Five motor leads, three of 1.3 mm and two of 0.7 mm, must pass a spinning rotor inside a closed case without touching it, and a fitter must be able to lay them in place by eye. Measured from the case ring's lower end and the motor axis, the 67 mm rotor fills -1.2 to 15.4 mm; the leads cross above it at 17.9 mm, drop at 37.7 mm radius and return below it at -3.6 mm to a slot that spans 17.5 to 28 mm radius. The guide sits in a channel 10 mm wide that reaches 38.4 mm radius, between a cover at 17 mm, with an 8.3 mm wide groove for the leads up to 18.7 mm, and an 8.3 mm wide trough in the rear cover with its floor at -4.3 mm. Each cover has a spigot, 69.7 mm across, that stands 1 mm into the ring and is cut away over the same 8.3 mm. The front cover may reach 80 °C and the winding 150 °C, the air lies between the two, and 3,000 are made a year.

A duct with thin arms on both sides of a rotor, insulating and warm, is a moulding: PBT-GF30 loses about half its stiffness by 80 °C and about two thirds by 150 °C, but it stays firm until near 200 °C, and the arms bear only the leads. It is open outward, so the leads are laid into a 6 mm lane and the case closes it. Two cheeks fill the channel with 0.15 mm of play a side. Between them a web with round ends gives the leads their bends.

From the back, which stands 1.3 mm off the rotor's rim, a tongue 0.9 mm thick reaches over the rotor and a roof 1.1 mm thick reaches under it on two side walls. The roof clears the rotor by 0.5 mm and the tongue by 0.6 mm. The mould parts at the back plane: cheeks in one half, arms in the other. The arms taper by half a degree to release, and 0.4 mm coves ease the roots of tongue and roof.

CAD program (CadQuery, mm):

```python
"""Lead guide. A duct round the rotor's rim, open outward: the leads are laid in it in sight, and the case closes it. Its back is at x = 0."""

import cadquery as cq

EDGE = 0.2  # broken edges
CASE_D = 80
REAR_T = 5
RING_H = 17
WAY_R, WAY_W, WAY_CORNER, CHANNEL_W, CHANNEL_CORNER = 38.4, 8.3, 1.6, 10, 2.5  # the way in each cover, and the channel in the ring
GUIDE_BACK, GUIDE_T, GUIDE_SLOT, GUIDE_PLAY, GUIDE_DRAFT, GUIDE_BLEND = 34.8, 2.9, 6, 0.15, 0.5, 0.4
ROOF_W, ROOF_T, ROOF_TO, TONGUE_T, TONGUE_TO = WAY_W - 2 * GUIDE_PLAY, 1.1, 19, 0.9, 30  # the guide's two arms, which lie between the leads and the rotor
FAN_FROM = 19
WAY_FLOOR = 0.7
SLOT_TO = 28
CAP_STANDS = 10.5
PHASE_D = 1.3
LEAD_BEND = 3.9
DROP_R = 37.7
Z_REAR = CAP_STANDS
Z_RING = Z_REAR + REAR_T
Z_FRONT = Z_RING + RING_H
Z_OVER, Z_UNDER = Z_FRONT + 0.9, Z_REAR + WAY_FLOOR + 0.7  # the leads, over and under the rotor

# It lies in the case ring's channel
web_x = DROP_R - LEAD_BEND - GUIDE_BACK
web_from, web_to = Z_UNDER + LEAD_BEND - Z_RING, Z_OVER - LEAD_BEND - Z_RING
floor, top = WAY_FLOOR - REAR_T + GUIDE_PLAY / 2, RING_H - GUIDE_PLAY / 2
roof, wall = Z_UNDER - Z_RING + PHASE_D / 2 + GUIDE_PLAY, (ROOF_W - GUIDE_SLOT) / 2


def way_block(bottom, width=WAY_W, corner=WAY_CORNER):
    """A block that fills the way for the leads, along +x out into the case ring, with play all round."""
    return (
        cq.Workplane("XY", origin=((FAN_FROM + WAY_R) / 2 - GUIDE_BACK, 0, bottom))
        .rect(WAY_R - FAN_FROM - 2 * GUIDE_PLAY, width - 2 * GUIDE_PLAY)
        .extrude(top + 1 - bottom)
        .edges("|Z")
        .fillet(corner - GUIDE_PLAY)
    )


# Cheeks that stand behind both spigots, and reach down into the rear cover's trough
guide = (
    way_block(GUIDE_PLAY / 2, CHANNEL_W, CHANNEL_CORNER)
    .union(way_block(floor))
    .cut(cq.Workplane("XY").box(CASE_D, GUIDE_SLOT, CASE_D))
)

# The web that the leads bend round
web_t = 2 * LEAD_BEND - PHASE_D - GUIDE_PLAY
web = (
    cq.Workplane("XZ", origin=(0, GUIDE_SLOT / 2, 0))
    .center(web_x, (web_from + web_to) / 2)
    .slot2D(web_to - web_from + web_t, web_t, 90)
    .extrude(GUIDE_SLOT)
)
guide = guide.union(web)
joints = [e for face in guide.faces("|Y").vals() for joint in face.innerWires() for e in joint.Edges()]
guide = guide.newObject(joints).fillet(GUIDE_BLEND)
guide = guide.intersect(
    cq.Workplane("XY")
    .box(GUIDE_T, CASE_D, CASE_D, centered=(False, True, False))
    .translate((0, 0, top - CASE_D))
)

# A tongue over the rotor, and a roof on two walls under it
arms = [(0, top - TONGUE_T, ROOF_W, TONGUE_T, TONGUE_TO), (0, roof, ROOF_W, ROOF_T, ROOF_TO)]
arms += [(side * (GUIDE_SLOT + wall) / 2, floor, wall, roof + ROOF_T - floor, SLOT_TO) for side in (-1, 1)]
for y, z, width, height, tip in arms:
    arm = (
        cq.Workplane("ZY")
        .center(z + height / 2, y)
        .rect(height, width)
        .extrude(GUIDE_BACK - tip, taper=GUIDE_DRAFT)
    )
    guide = guide.union(arm)

# Coves at the roots of both
cove_w = ROOF_W - 2 * EDGE
for z, way in ((roof + ROOF_T, 1), (top - TONGUE_T, -1)):
    root = cq.Workplane("XZ", origin=(0, cove_w / 2, z - 0.01 * way))
    cove = root.rect(2 * GUIDE_BLEND, 2 * GUIDE_BLEND).extrude(cove_w)
    hollow = root.center(-GUIDE_BLEND, GUIDE_BLEND * way).circle(GUIDE_BLEND).extrude(cove_w)
    guide = guide.union(cove.cut(hollow))

result = guide
```
